Air at 7 bar, proof-tested at 10.5, enters a rotary union through this part, which closes the back of the union's housing and takes a G1/8 fitting with a 6 mm long stud. Measured inward from the housing's back face, which is 44 mm across, the mouth is 20.8 mm wide for 2 mm, then an M20 × 1 thread runs to 11 mm, and the turning shaft begins at 12 mm; before the fitting goes in, a 5 mm hexagon key must pass through to hold that shaft. It must come off for a new seal, it stands in disinfectant mist, and 20 are needed a year.

At proof pressure the air pushes the cap out with π/4 × 20.8² × 1.05 = 357 N, which 8 mm of M20 × 1 thread holds easily. The thread ends at 10 mm, 2 mm short of the shaft.

The seal is an O-ring of 1.5 mm cord in the thread's relief. The relief is 18.4 mm across in a mouth of 20.8 mm, so the cord is squeezed to 1.2 mm, and no separate groove is needed. A 38 mm flange stops on the housing's face and covers the joint.

The G1/8 thread goes right through, which lets the 5 mm key reach the shaft. Outside is an 18 mm boss with two flats 16 mm apart, for a spanner that holds the cap while the fitting is tightened. The flats are only 2.5 mm high, so it must be a thin one, such as a 2 mm cone spanner; a common one would cover the fitting's hexagon. All but the flats is turned and tapped from 303 bar, which cuts freely and bears the mist.

The part in CadQuery (millimetres):

```python
"""Union cap."""

import cadquery as cq

SIDES = (-1, 1)  # towards -x and +x
G18 = 9.73
CAP_D = 38
CAP_DISC = 32
CAP_THREAD = 20
CAP_L = 10
CAP_FLANGE = 2.5
CAP_BOSS = 5
CAP_FLATS = 16
CAP_NECK = 2


def cap_profile():
    """The O-ring lies in the thread's relief, and is squeezed in the housing's mouth."""
    neck = CAP_THREAD - 1.6
    return (
        cq.Workplane("XZ")
        .moveTo(G18 / 2, -CAP_BOSS)
        .lineTo(18 / 2 - 0.4, -CAP_BOSS)
        .lineTo(18 / 2, -CAP_BOSS + 0.4)
        .lineTo(18 / 2, -CAP_FLANGE)
        .lineTo(CAP_DISC / 2 - 0.3, -CAP_FLANGE)
        .lineTo(CAP_DISC / 2, -CAP_FLANGE + 0.3)
        .lineTo(CAP_DISC / 2, 1 - CAP_FLANGE)
        .lineTo(CAP_D / 2 - 0.4, 1 - CAP_FLANGE)
        .lineTo(CAP_D / 2, 1 - CAP_FLANGE + 0.4)
        .lineTo(CAP_D / 2, 0)
        .lineTo(neck / 2, 0)
        .lineTo(neck / 2, CAP_NECK)
        .lineTo(CAP_THREAD / 2, CAP_NECK)
        .lineTo(CAP_THREAD / 2, CAP_L - 0.7)
        .lineTo(CAP_THREAD / 2 - 0.7, CAP_L)
        .lineTo(G18 / 2, CAP_L)
        .close()
    )


cap = cap_profile().revolve(360, (0, 0, 0), (0, 1, 0))

flats = (
    cq.Workplane("XY", origin=(0, 0, -CAP_FLANGE))
    .pushPoints([(s * (CAP_FLATS / 2 + 5), 0) for s in SIDES])
    .rect(10, 20)
    .extrude(-CAP_BOSS)
)

result = cap.cut(flats)
```
